An unmanned survey aircraft measures its airspeed from the pressure of the oncoming air. This part catches that pressure at the nose and passes it to a hose.

Datum: the point where the part's axis meets a flat seat on the nose, with lengths counted aft.

- The seat is 15 mm wide. It reaches 7.5 mm below the axis but only about 2 mm above it, where the nose slopes away. The foam's foremost point lies 5 mm ahead of it, and the opening must stand clear ahead of that.
- Behind the seat is 18 mm of soft foam, which can be drilled, then a hollow 24 mm wide for the hose.
- The hose is silicone, 2.5 mm bore and 5 mm outside. It is pushed on with about 20 N and must stay on without a clip.
- Air arrives at up to 25 m/s, about 380 Pa. The passage must not leak.
- Belly landings in grass and dust knock the nose, and the part must not be driven into the foam.
- It should be easy to see.
- We need 1,000 a year.

Everything here is round and on one axis, so it is turned from bar. Aluminium 6061-T6 survives knocks that would chip a thin plastic tube, and it anodises orange, which makes it visible.

The head is 10 mm across and its opening lies 13 mm ahead of the seat, 8 mm clear of the foam. A 14 mm flange bears on the seat and sets the depth. Only its lower part has foam behind it, about 45 mm². Such foam yields at roughly 0.2 MPa, so the flange alone stops only about 9 N. Behind it an 18 mm stem of 10 mm diameter is glued into the foam. Its bond area is about 550 mm², so 20 N from the hose gives 0.04 MPa. The same bond must also take the knocks: at 0.2 MPa in the foam it holds about 110 N, so the glue must cover the whole stem. A head-on knock above about 120 N still drives the part in. That is only 3.5 times the weight of the 3.4 kg aircraft, so the part as drawn misses this need. The stem and the foam round it must grow from 18 to 36 mm, with the hollow starting that much further aft. The bond then holds about 220 N, and the bore grows to 56 mm, still drilled from both ends. Trial landings must show whether that is enough.

The stem ends in a 4 mm nipple, 7 mm long and tapered at its tip. It stretches the 2.5 mm hose by 60 %, which grips and seals without a clip.

A 2 mm bore runs through all 38 mm. That is 19 diameters, so it is drilled from both ends.

CAD program (CadQuery, mm):

```python
"""Pitot head."""

import cadquery as cq

PITOT_D = 10
PITOT_L = 18
PITOT_BORE = 2
PITOT_HEAD = ((4, -13), (5, -12), (5, -4), (6, -4), (7, -3), (7, 0))  # radius, length
PITOT_STEM = ((PITOT_D / 2, 0), (PITOT_D / 2, PITOT_L - 0.5), (PITOT_D / 2 - 0.5, PITOT_L), (2, PITOT_L), (2, 24), (1.6, 25))  # ends in the hose's nipple


def turned(*corners):
    """A round piece about z, from the corners (radius, z) of its half section."""
    return cq.Workplane("XZ").polyline(corners).close().revolve(360, (0, 0, 0), (0, 1, 0))


result = turned((PITOT_BORE / 2, PITOT_HEAD[0][1]), *PITOT_HEAD, *PITOT_STEM, (PITOT_BORE / 2, PITOT_STEM[-1][1]))
```
